- Stiffens the floor of a sheet-steel valve box that rides on a robot's elbow.
- The box is 262 x 170 mm outside, in 2 mm sheet, with folded side walls. It stands on four spacers, all of them forward of 22 mm behind its middle, so the rear 109 mm of floor is unsupported.
- Place: underneath, across the floor, 96 mm behind the middle. The floor is flat to within 4 mm of the sides.
- Room: 19 mm from the floor down to the elbow. A cable gland 70 mm behind the middle must stay free.
- Load: a 100 N push by hand at the middle of the floor.
- 150 a year; painted with the box.

The side walls already stiffen the box lengthwise. What is soft is the floor between them, so the rib runs across.

I stand a flat bar on edge: 12 mm high, 4 mm thick and 160 mm long. If it carries the 100 N alone from side to side, it bends with 100 x 160 / 4 = 4 N m. Its section modulus is 4 x 12² / 6 = 96 mm³, which gives 42 MPa.

At 12 mm high it leaves 7 mm above the elbow. Its length keeps both ends on the flat floor, 1 mm short of where the bends begin. Bright S235 flat is sawn to length and needs no other work. It welds readily to the sheet-steel floor.

CAD program (FreeCAD, mm):

```python
"""Box rib, drawn standing on one end: z runs along its length, which lies across the box, x along its 12 mm height and y along its thickness. The origin is the middle of that end, not the middle of the box."""

import FreeCAD as App
import Part
from FreeCAD import Vector

BOX_RIB = (12, 4, 160)

size = BOX_RIB

result = Part.makeBox(*size, Vector(-size[0] / 2, -size[1] / 2, 0))
Part.show(result)
```
